We need the front beam that carries two turning axles in a small toy robot. Take its centre as datum, X along it, Y to the back, Z up. Cross axles, 4.7 mm over their arms, run through it along Y at x = ±16, z = 0. One has a head 5.75 mm across and 0.8 mm thick, which must sink into the front. At a motor stall the axle at +16 presses with up to 40 N.

A beam above is pinned at x = ±24 and one below at x = ±40, by upright pins with joint planes at z = ±4. The pins have 4.8 mm barrels, collars of 5.75 mm sinking 0.8 mm past the joint plane, and lips that spring to 5.2 mm from 7.1 mm past it. Gears turn in front of y = -4. Spare holes on the 8 mm grid are welcome. Dry indoor use, 10,000 a year.

Axles cross the beam at even steps of the grid and pins at odd ones, so I alternate the holes all along: 4.85 mm bores, level and upright in turn. The row runs to x = ±48, one hole past the last pins, which leaves spare holes and lets the ends be plain half-rounds.

The section is 7.4 mm high and 7.8 mm deep. With pins at ±24, the stall load gives 40 × 8 × 40/48 = 267 N mm, on about 47 mm³ at the axle hole: 6 MPa. The upright hole at x = 8 is weaker: 40 × 8/48 × 32 = 213 N mm on about 21 mm³, or 10 MPa. If the beam above gives way and the pins at ±40 take the whole load, that hole sees 40 × 24/80 × 48 = 576 N mm, or 27 MPa. ABS yields at about 40 MPa, so it is enough, and the axles run dry in it.

Injection moulding wants even walls. Round each upright hole I core the beam from front and back, leaving a barrel of 3.6 mm radius and a 3.6 mm web. The mould parts at mid-depth, and a slide from above and one from below form the upright holes with straight pins. Their counterbores are 6 mm, to keep 0.9 mm of wall.

The part in build123d (millimetres):

```python
"""Cross beam 13, drawn from its centre with X along it, Y up and Z to the front."""

import math
from functools import cache
from build123d import *

PITCH = 8
BEAM_W, BEAM_T = 7.4, 7.8  # across and along the pin holes
HOLE_D, HOLE_L, SINK_D = 4.85, 6.2, 6.2  # standard brick pin hole: bore at its waist, length between the counterbores, counterbore
CROSSWISE_SINK_D = 6  # keeps 0.9 of wall over a crosswise hole
DRAFT = 0.7
CORE_DRAFT = 1
POCKET_W, RING_R, BARREL_R, WEB_T = 4.8, 4.05, 3.6, 3.6  # coring round a crosswise hole
GROOVE = (6.6, 0.4)  # length and depth; shallow enough to leave 0.9 of wall


def slope(height, angle=DRAFT):
    return height * math.tan(math.radians(angle))


def drafted(outline, thickness):
    """A plate that narrows both ways from its parting plane."""
    with BuildPart() as plate:
        extrude(outline, amount=thickness / 2, taper=DRAFT)
        mirror(about=Plane.XY)
    return plate.part


def turned(points, axis=Axis.Z):
    """A solid of revolution from (radius, height) points; about X they are (x, radius)."""
    with BuildPart() as solid:
        with BuildSketch(Plane.XZ if axis == Axis.Z else Plane.XY):
            with BuildLine():
                Polyline(*points, close=True)
            make_face()
        revolve(axis=axis)
    return solid.part


def post(diameter, height, draft=DRAFT):
    """A round boss or core pin that narrows as it rises from z = 0."""
    return turned([(0, 0), (diameter / 2, 0), (diameter / 2 - slope(height, draft), height), (0, height)])


def block(length, width, height, draft=DRAFT, corner=0):
    """A rib or pocket that narrows as it rises from z = 0."""
    with BuildPart() as solid:
        with BuildSketch():
            RectangleRounded(length, width, corner) if corner else Rectangle(length, width)
        extrude(amount=height, taper=draft)
    return solid.part


@cache
def pin_hole(sink_d=SINK_D, draft=DRAFT):
    """The standard pin hole along Z, with a counterbore at each end."""
    bore, sink, half = HOLE_D / 2, sink_d / 2, HOLE_L / 2
    side = [(0, PITCH / 2), (sink, PITCH / 2), (sink - slope(PITCH / 2 - half, CORE_DRAFT), half), (bore + slope(half, draft), half)]
    return turned([*side, *[(bore, 0)] * (draft > 0), *[(r, -z) for r, z in side[::-1]]])


@cache
def barrel_pockets():
    """Coring from both faces round a hole that crosses the beam along Y."""
    with BuildPart() as pockets:
        with Locations(Location((0, 0, BEAM_T / 2), (180, 0, 0))):
            add(block(1.5 * PITCH, POCKET_W, (BEAM_T - WEB_T) / 2))
        with Locations((-PITCH, 0), (PITCH, 0)):
            add(post(2 * RING_R + 2 * slope(BEAM_T / 2), BEAM_T / 2), mode=Mode.SUBTRACT)
        mirror(about=Plane.XY)
        Cylinder(BARREL_R, PITCH, rotation=(90, 0, 0), mode=Mode.SUBTRACT)
    return pockets.part


def groove(length, width):
    """A slot along Z through a beam, drawn half from each face."""
    flare = 2 * slope(PITCH / 2)
    with BuildPart() as slot:
        with Locations(*[Location((0, 0, s * PITCH / 2), (90 + 90 * s, 0, 0)) for s in (-1, 1)]):
            add(block(length + flare, width + flare, PITCH / 2))
    return slot.part


def beam_outline(corners):
    """The outline round a run of holes through the given corners."""
    with BuildSketch() as outline:
        for (x0, y0), (x1, y1) in zip(corners, corners[1:]):
            with Locations(((x0 + x1) / 2, (y0 + y1) / 2)):
                SlotCenterToCenter(math.hypot(x1 - x0, y1 - y0), BEAM_W, rotation=math.degrees(math.atan2(y1 - y0, x1 - x0)))
    return outline.sketch


def crosswise_spots(count):
    """X of the holes that run along Y in a cross-holed beam."""
    return [n * PITCH for n in range(-(count // 2), count // 2 + 1) if n % 2]


count = 13
grooved = False

end = count // 2 * PITCH
crosswise = crosswise_spots(count)
with BuildPart() as beam:
    if end in crosswise:
        add(drafted(Face.make_rect(2 * end + PITCH, BEAM_W), BEAM_T))
        with BuildSketch(Plane.XZ):
            SlotCenterToCenter(2 * end, BEAM_T)
        extrude(amount=BEAM_W, both=True, mode=Mode.INTERSECT)
    else:
        add(drafted(beam_outline([(-end, 0), (end, 0)]), BEAM_T))
    with Locations(*[(x, 0) for x in crosswise if abs(x) < end]):
        add(barrel_pockets(), mode=Mode.SUBTRACT)
    with Locations(*[(x, 0) for x in range(-end, end + 1, PITCH) if x not in crosswise]):
        add(pin_hole(), mode=Mode.SUBTRACT)
    with Locations(*[Location((x, 0, 0), (90, 0, 0)) for x in crosswise]):
        add(pin_hole(CROSSWISE_SINK_D, draft=0), mode=Mode.SUBTRACT)
    if grooved:
        with Locations(*[(x, s * BEAM_W / 2) for x in crosswise for s in (-1, 1)]):
            add(groove(GROOVE[0], 2 * GROOVE[1]), mode=Mode.SUBTRACT)

result = beam.part
```
